Each finger of a robotic hand is built on the bench and then set into the palm. Design the root piece that makes this possible; we need 400 a year.

Datum is the hinge pin, with z to the fingertip and y to the back. The finger ends in a tongue 8.1 mm wide, rounded to 4.3 mm about a 2.5 mm pin, and its shoulder begins at z 4.6. It turns from straight to 86°, and both ends need a stop. A torsion spring in the tongue has a free leg, 9 mm long, that must bear on your part behind the pin.

The palm's pocket is 13.9 mm wide, with its floor at z −11 and its back at y 6. In front of y −2.4 the floor steps up to z −8.4, with corners of 3.7 mm radius. A 2 mm tapping screw comes through the back. Pockets are 16.5 mm apart.

A 0.5 mm tendon runs at y −4.8, out of a 1.6 mm tube that must end here, and pulls 21 N at stall. A knock makes 715 N mm at the hinge, bending the finger backward.

The piece is a fork on top and a tang below. The fork's slot is 8.5 mm, which leaves two cheeks of 2.5 mm in a width of 13.5. A bridge behind the tongue joins them, and the finger's shoulder lands on cheeks and bridge when straight. With that land about 4 mm behind the pin, the knock puts 715 / 4 = 180 N on the pin, or 14 MPa in each cheek. In front, a 43° bevel meets the finger's own at 86°.

The bridge has a ramp inside, which takes the spring's leg over as the tongue goes in. The leg then lies in a channel left of the middle, so I put the screw's pilot 2.8 mm to the right.

The tang seats on the pocket's floor and back. The tendon's tunnel is 1.2 mm square, too small for the tube, which so ends against it. It opens over a lip of 1.5 mm radius, three times the tendon. I print it in resin on its back and ream the cheeks.

The part in CadQuery (millimetres):

```python
"""Knuckle."""

from math import radians, sqrt, tan
import cadquery as cq

PLAY = 0.2
PILOT_D = 1.7
FINGER_W = 13.5
PAD, BACK = 7, 6  # from the pin to the palm side and to the back
FORK_W = 8.5
FORK_DEPTH = 4.7
HINGE_R = 4.3
SHOULDER = 4.6
BEVEL_ANGLE = 43
BEVEL = tan(radians(BEVEL_ANGLE))
BRIDGE_Y = HINGE_R + PLAY  # a bridge behind the tongue joins the cheeks, and stops the hinge straight
PIN_TIGHT_D = 2.49
TENDON_D, TUNNEL_W, TENDON_Y = 0.5, 1.2, -4.8
TUNNEL_Y = TENDON_Y + (TUNNEL_W - TENDON_D) / 2  # the tendon lies on its tunnel's palm-side wall
LIP_R, LIP_Z = 3 * TENDON_D, 6.4  # that wall ends in a round lip, which begins so far from the pin
KNUCKLE_FACE = 8.2
KNUCKLE_CORNER = 3.5
TANG_DEPTH = 11
TANG_FRONT = 2
KNUCKLE_SCREW = (2.8, -8.3)
COIL_D = 6
KNUCKLE_SPRING = (0.5, 9, 95, 9)  # wire, turns, preload in degrees, leg
LEG_SEAT_Y, LEG_WAY_Y, LEG_WAY_X, LEG_WAY_L = COIL_D / 2, -0.5, (-3.5, 0.5), KNUCKLE_SPRING[3] + 0.5  # both legs bear on flat walls, toward the back


def lip():
    """What is taken from the end of a tunnel's wall to round it; the wall lies at -y and ends toward +z."""
    rounding = cq.Workplane("YZ").center(-LIP_R, 0).circle(LIP_R).extrude(TUNNEL_W, both=True)
    return (
        cq.Workplane("YZ")
        .center((TUNNEL_W - LIP_R) / 2, (LIP_R + 0.3) / 2)
        .rect(TUNNEL_W + LIP_R, LIP_R + 0.3)
        .extrude(TUNNEL_W / 2, both=True)
        .cut(rounding)
    )


def fork_relief():
    """What is taken from the blank, about the hinge pin: cheeks, stop land, slot, tendon lip and holes."""
    # the slot, with a lead-in
    half = [(FORK_W / 2, -FORK_DEPTH), (FORK_W / 2, SHOULDER - 0.3), (FORK_W / 2 + 0.8, SHOULDER + 0.5)]
    slot = (
        cq.Workplane("XZ")
        .polyline(half + [(-x, z) for x, z in reversed(half)])
        .close()
        .extrude(PAD + 2, both=True)
    )
    # the bridge stays; its ramp winds the spring's leg up as the tongue goes in
    bridge = (
        cq.Workplane("YZ")
        .polyline([(LEG_SEAT_Y, -FORK_DEPTH), (10, -FORK_DEPTH), (10, 10), (BRIDGE_Y, 10), (BRIDGE_Y, -1)])
        .close()
        .extrude(10, both=True)
    )
    cheeks = (
        cq.Workplane("YZ")
        .moveTo(-HINGE_R, 0)
        .lineTo(-SHOULDER, -SHOULDER * BEVEL)
        .lineTo(-2 * PAD, -SHOULDER * BEVEL - (2 * PAD - SHOULDER) * BEVEL)
        .lineTo(-2 * PAD, 10)
        .lineTo(10, 10)
        .lineTo(10, SHOULDER)
        .lineTo(1.5, SHOULDER)
        .lineTo(0, HINGE_R)
        .threePointArc((-HINGE_R / sqrt(2), HINGE_R / sqrt(2)), (-HINGE_R, 0))
        .close()
        .extrude(10, both=True)
    )
    pin = cq.Workplane("YZ").circle(PIN_TIGHT_D / 2).extrude(10, both=True)
    leg_way = (
        cq.Workplane("XY")
        .box(LEG_WAY_X[1] - LEG_WAY_X[0], LEG_SEAT_Y - LEG_WAY_Y, LEG_WAY_L - FORK_DEPTH, centered=False)
        .translate((LEG_WAY_X[0], LEG_WAY_Y, -LEG_WAY_L))
    )
    return (
        slot.cut(bridge)
        .union(cheeks)
        .union(pin)
        .union(leg_way)
        .union(lip().translate((0, TUNNEL_Y - TUNNEL_W / 2, -LIP_Z)))
    )


def knuckle_blank():
    """A finger's root piece."""
    tang = (
        cq.Workplane("XY", origin=(0, (BACK - TANG_FRONT) / 2, -TANG_DEPTH))
        .rect(FINGER_W, TANG_FRONT + BACK)
        .extrude(TANG_DEPTH)
    )
    return (
        cq.Workplane("XZ", origin=(0, BACK, 0))
        .center(0, 7 - KNUCKLE_FACE)
        .rect(FINGER_W, 14)
        .extrude(BACK + PAD)
        .faces("<Z").edges("|Y").fillet(KNUCKLE_CORNER)
        .faces("<Y").edges().chamfer(0.6)
        .union(tang)
        .faces("<Z").edges().chamfer(0.5)
    )


# the tendon's tube ends against this tunnel
tunnel = (
    cq.Workplane("XY", origin=(0, TUNNEL_Y, -LIP_Z))
    .rect(TUNNEL_W, TUNNEL_W)
    .extrude(-TANG_DEPTH)
)
screw = (
    cq.Workplane("XZ", origin=(KNUCKLE_SCREW[0], BACK, KNUCKLE_SCREW[1]))
    .circle(PILOT_D / 2)
    .extrude(6)
)

result = knuckle_blank().cut(fork_relief()).cut(tunnel).cut(screw)
```
